Grease must stay inside, and the wearer's clothes outside, a 70 mm bore in the inner face of an exoskeleton's hip. The face is flat and round, 94 mm across about the hip axis, with tangent flanks that narrow to 64 mm at 64 mm below it; eleven screw heads lie just under the surface on an 84 mm circle. From 60.5 mm below the axis a 39.5 mm channel holds a sliding bar that stands 1 mm proud of the face. The cover turns with the leg, bears no load but brushing, has to come off for service, and is needed twice a year.

Since the screw heads are below the surface, a flat sheet is enough. It is cut by laser from 1 mm 5052, which needs no tool.

The outline follows the face below it, so no edge stands out to catch clothing, and it covers both bore and screw circle. The lower edge is cut straight across at 60 mm below the axis, 0.5 mm short of the channel, so the bar can slide right up without lifting the cover. At 1 mm thick, the cover is level with the bar.

It has no holes. A bead of peelable sealant holds it and closes the grease in, and there is no load that would call for screws.

CAD program (CadQuery, mm):

```python
"""Hip cover."""

import math
import cadquery as cq

COVER_T = 1
ADAPTER_R = 47
HIP_ADAPTER = [(32, -64), (25, -131)]


def polar(radius, angle):
    return radius * math.cos(math.radians(angle)), radius * math.sin(math.radians(angle))


def band(width, ys):
    """A rectangle about X = 0 between two heights."""
    return cq.Workplane("XY").center(0, sum(ys) / 2).rect(width, abs(ys[1] - ys[0]))


def adapter(taper, thickness):
    (x, y), (tip_x, tip_y) = taper
    touch = polar(ADAPTER_R, math.degrees(math.atan2(y, x) + math.acos(ADAPTER_R / math.hypot(x, y))))
    return (
        cq.Workplane("XY")
        .moveTo(*touch)
        .lineTo(x, y)
        .lineTo(tip_x, tip_y)
        .lineTo(-tip_x, tip_y)
        .lineTo(-x, y)
        .lineTo(-touch[0], touch[1])
        .threePointArc((0, ADAPTER_R), touch)
        .close()
        .extrude(thickness)
        .edges("|Z")
        .filter(lambda e: abs(e.Center().y - y) < 0.01)
        .fillet(60)
    )


taper = HIP_ADAPTER
end = -60

result = adapter(taper, COVER_T).cut(band(100, (-150, end)).extrude(COVER_T))
```
